The running surface of a robot's drive wheel, 125 mm in diameter, has to grip smooth indoor floors that are hosed clean. It sits on an iron rim 37.3 wide. From the rim's front face the rim is 106 in diameter for 4 mm, rises to 110 at 8 mm, stays so until 29.3, and falls back to 106 at 33.3. A fixed bracket stands 1.5 behind the rim's rear face. The wheel carries 2,450 N at up to 3.2 km/h, drives with up to 37 Nm, and is pushed sideways with up to 1,225 N in a skid. Yearly need: 2,000.

Grip on wet floors calls for an elastomer that bonds to iron. I choose TPU, moulded straight on the rim, so that there is no separate tyre to fit or to creep. The rim is blasted and coated with a bonding primer first, and its seat for the tread stays free of paint: against torque only the bond holds.

At 37 Nm the bond carries 37 / 0.053 = 700 N over some 12,400 mm², an average of 0.06 MPa. Sideways push is the harder case, and there the rim's raised band keys the tread as well as the bond. The layer is 7.5 thick over the band and 9.5 at the edges. It ends flush with the rim's rear face, because the bracket is only 1.5 away. Both shoulders are rounded to R5, so that the edges don't tear when the wheel turns on the spot; about 27 mm of flat width stays on the floor. The front side leans back by 1.2. Wear under full load is to be tested.

The model, in build123d:

```python
"""Tread, built about the wheel's axis, Z, which runs from front to rear.

A station is a distance along Z from the wheel's outer face, which lies 2.2 in front of the rim's front face.
"""

from build123d import *

WHEEL_D = 125
WHEEL_FRONT, WHEEL_BACK = 2.2, 39.5  # stations of the rim's faces
TREAD_SHOULDER, TREAD_SIDE_FALL = 5, 1.2
RIM_D, RIM_BAND_D, RIM_LAND = 106, 110, 4  # the band keys the tread
RIM = [(RIM_D, WHEEL_FRONT), (RIM_D, WHEEL_FRONT + RIM_LAND), (RIM_BAND_D, WHEEL_FRONT + 2 * RIM_LAND), (RIM_BAND_D, WHEEL_BACK - 2 * RIM_LAND),
       (RIM_D, WHEEL_BACK - RIM_LAND), (RIM_D, WHEEL_BACK)]

with BuildPart() as tread:
    with BuildSketch(Plane.XZ) as section:
        with BuildLine():
            Polyline(*[(d / 2, z) for d, z in RIM], (WHEEL_D / 2, WHEEL_BACK), (WHEEL_D / 2, WHEEL_FRONT + TREAD_SIDE_FALL), close=True)
        make_face()
        fillet(section.vertices().group_by(Axis.X)[-1], TREAD_SHOULDER)
    revolve(axis=Axis.Z)

result = tread.part
```
